Design the moving closure of a vacuum stop valve: it seals upward against a flat seat and opens 8 mm downward. It meets reactive vapours at 150 °C.

Depths are from the seat. The seat reaches from 23 to 38 mm in diameter, in a 40 mm bore through which the gas must also pass. The O-ring is FKM, 26 × 2.5 mm. A welded bellows, 26 mm outside and 14 inside, is joined to this part at depth 9 and keeps air from the vacuum; it must never be twisted.

Beyond the bellows, which ends at depth 40, the part is guided on the air side by an 8 mm bronze bush at depths 42 to 52. An air piston drives it. The piston's end comes at depth 54 and has a 7 mm bore, 3.5 deep, then an M6 thread. A spring shuts the valve through it with 350 N. Number a year: 40.

Head and stem are turned from one bar of 316L, so no joint lies between vacuum and air except the bellows weld.

The head is 36 mm across and 6 mm thick, which leaves 2 mm for the gas all round. Its O-ring is stretched onto a 27 mm groove wall and so stays put. The groove is 1.9 mm deep: when the metal faces meet, the stretched ring is squeezed about 23% and no further. Two 1 mm holes from the rim vent the groove, since trapped gas could lift the ring.

Behind the head a thin 26 mm collar, 1 mm thick, stands free so that it melts evenly with the bellows' edge.

The stem is 7.9 mm for the bush. Its shoulder at depth 54 takes the spring's 350 N at about 33 MPa; a 7 mm pilot centres the piston and the M6 thread holds it. Two 3 mm holes in the face take a pin spanner, which holds the part while the piston is screwed on and keeps the torque off the bellows.

CAD program (CadQuery, mm):

```python
"""Poppet. A pin spanner holds it by its face while the piston is screwed on, and spares the bellows. Two vents keep gas from lifting its ring."""

from math import radians, tan
import cadquery as cq

DRILL_POINT = 118
SPANNER_HOLE = 3
SEAT_DOWN = 54
VALVE_LONG = 100
POPPET = (36, 6)
POPPET_STEM = 8
POPPET_GROOVE = (27, 33.4, 1.9)  # inner, outer, deep
GROOVE_VENT = 1
SPANNER_CIRCLE = 9
STEM_PILOT = (7, 3)
STOP_BONNET = 6
STOP_SPIGOT = 3
CYLINDER_SPACER = (8, 6)
CYLINDER_DOWN = VALVE_LONG + STOP_BONNET + CYLINDER_SPACER[1]
ROD_TIP = -4
STEM_SHOULDER = SEAT_DOWN - CYLINDER_DOWN - ROD_TIP
LIP_NECK, LIP_GAP, LIP_HIGH = 20, 2, 3  # the thin collars that the bellows is welded to
BELLOWS_FOOT, BELLOWS_HEAD = STOP_SPIGOT + LIP_HIGH - VALVE_LONG, -SEAT_DOWN - POPPET[1] - LIP_HIGH
BELLOWS = (26, 14, BELLOWS_HEAD - BELLOWS_FOOT)


def blind(d, depth):
    """A hole that ends in the drill's point."""
    return (
        cq.Workplane("XZ")
        .moveTo(0, 0)
        .lineTo(d / 2, 0)
        .lineTo(d / 2, -depth)
        .lineTo(0, -depth - d / 2 / tan(radians(DRILL_POINT / 2)))
        .close()
        .revolve(360, (0, 0, 0), (0, 1, 0))
    )


def face_groove(inner, outer, deep):
    """The ring is stretched onto the groove's inner wall, which keeps it in."""
    return cq.Workplane("XY").circle(outer / 2).circle(inner / 2).extrude(-deep)


d, thick = POPPET
stem, shoulder = POPPET_STEM - 0.1, STEM_SHOULDER
pilot, neck = STEM_PILOT[0] - 0.02, shoulder - STEM_PILOT[1]
stem_fillet = 1.5

poppet = (
    cq.Workplane("XZ")
    .moveTo(0, 0)
    .lineTo(d / 2 - 0.2, 0)
    .lineTo(d / 2, -0.2)
    .lineTo(d / 2, 0.5 - thick)
    .lineTo(d / 2 - 0.5, -thick)
    .lineTo(LIP_NECK / 2, -thick)
    .lineTo(LIP_NECK / 2, -thick - LIP_GAP)
    .lineTo(BELLOWS[0] / 2, -thick - LIP_GAP)
    .lineTo(BELLOWS[0] / 2, -thick - LIP_HIGH)
    .lineTo(stem / 2 + stem_fillet, -thick - LIP_HIGH)
    .tangentArcPoint((stem / 2, -thick - LIP_HIGH - stem_fillet), relative=False)
    .lineTo(stem / 2, shoulder)
    .lineTo(pilot / 2, shoulder)
    .lineTo(pilot / 2, neck)
    .lineTo(4.6 / 2, neck)
    .lineTo(4.6 / 2, neck - 1.5)
    .lineTo(6 / 2, neck - 1.5)
    .lineTo(6 / 2, neck - 7.8)
    .lineTo(4.6 / 2, neck - 8.5)
    .lineTo(0, neck - 8.5)
    .close()
    .revolve(360, (0, 0, 0), (0, 1, 0))
)
poppet = poppet.cut(face_groove(*POPPET_GROOVE))

spanner_hole = blind(SPANNER_HOLE, 3)
for x in (SPANNER_CIRCLE, -SPANNER_CIRCLE):
    poppet = poppet.cut(spanner_hole.translate((x, 0, 0)))

vent = (
    cq.Workplane("YZ", origin=(d / 2 - 2, 0, 0.6 - POPPET_GROOVE[2]))
    .circle(GROOVE_VENT / 2)
    .extrude(3)
)
poppet = poppet.cut(vent).cut(vent.mirror("YZ"))

result = poppet
```
